Each volume in our pipette range gets its own colour, shown by a small piece on top of the finger hook. Design that piece so that a new colour means new pigment and nothing else. We need 20,000 a year, one per pipette.

The datum is the axis of the hook's curve, which runs across the pipette. The hook's outer face has a radius of 18 mm. Its pocket opens straight up and has a curved floor of 16.2 mm radius. Seen from above, the pocket is an ellipse, 18.6 mm along the hook and 12.2 mm across, centred 4.5 mm from the axis towards the hook's tip. Halfway along each long side is a V-groove 0.25 mm deep and about 5 mm long, deepest at 16.8 mm radius.

The piece is pushed in by hand at assembly and stays in for life. It sees only handling, wiping with 70% ethanol, and steam at 121 °C.

Colour is this piece's whole job, so the pigment goes right through it: injection-moulded PP, which stands the steam and the ethanol.

The outline is an ellipse of 18.4 x 12 mm, 0.1 mm a side smaller than the pocket. A barb on each long side stands out 0.35 mm, so it reaches 0.25 mm behind the pocket's wall. To get there the sides must spring inward. I therefore make the piece a hollow dome, open underneath, with walls of 1.1 mm. A solid one would have to be squashed across its full width, and at up to 3.3 mm thick its visible face could sink.

The top is part of a sphere of 14 mm radius. It rises about 1.5 mm above the hook at its crown, where it is easily seen, and comes down to about 0.1 mm above the hook's face halfway along the sides and 0.6 mm at the end towards the hook's tip, so little edge is left to catch a cloth. The mould parts on a curve through the barbs' crests, which frees both barbs without slides.

The model, in build123d:

```python
"""Colour insert. A hollow dome, whose sides give as it snaps into the hook."""

from math import asin, degrees
from build123d import *

ACROSS = 15  # more than half the handle's width
BASE = (Align.CENTER, Align.CENTER, Align.MIN)
HOOK_R = 18
INSERT_X, INSERT_L, INSERT_W, DOME_AT, DOME_R = -4.5, 18.4, 12, (-1.8, 0, 5.2), 14
BED_DEEP, INSERT_WALL, INSERT_BARB = 1.8, 1.1, 0.35
BED_R, BARB_R = HOOK_R - BED_DEEP, HOOK_R - BED_DEEP + 0.6


def insert_zone(play=0):
    """All that lies within the colour insert's outline above its bed, and a barb on each side."""
    tilt, r = degrees(asin(INSERT_X / BARB_R)), INSERT_W / 2 + INSERT_BARB
    with BuildPart() as zone:
        with BuildSketch(Plane.XY.offset(BED_R / 2)):
            with Locations((INSERT_X, 0)):
                Ellipse(INSERT_L / 2 + play, INSERT_W / 2 + play)
        extrude(amount=HOOK_R)
        with Locations(Rot(0, tilt, 0) * Pos(0, 0, BARB_R)):
            Cone(r, r - 0.7, 0.9, align=BASE)
            Cone(r, r - 0.7, 0.9, align=BASE, rotation=(180, 0, 0))
        Cylinder(BED_R, 2 * ACROSS, rotation=(90, 0, 0), mode=Mode.SUBTRACT)
    return zone.part


with BuildPart() as insert:
    add(insert_zone())
    with Locations(DOME_AT):
        Sphere(DOME_R, rotation=(90, 0, 0), mode=Mode.INTERSECT)
    with BuildPart(mode=Mode.SUBTRACT):
        with BuildSketch():
            with Locations((INSERT_X, 0)):
                Ellipse(INSERT_L / 2 - INSERT_WALL, INSERT_W / 2 - INSERT_WALL)
        extrude(amount=2 * HOOK_R)
        with Locations(DOME_AT):
            Sphere(DOME_R - INSERT_WALL, rotation=(90, 0, 0), mode=Mode.INTERSECT)

result = insert.part
```
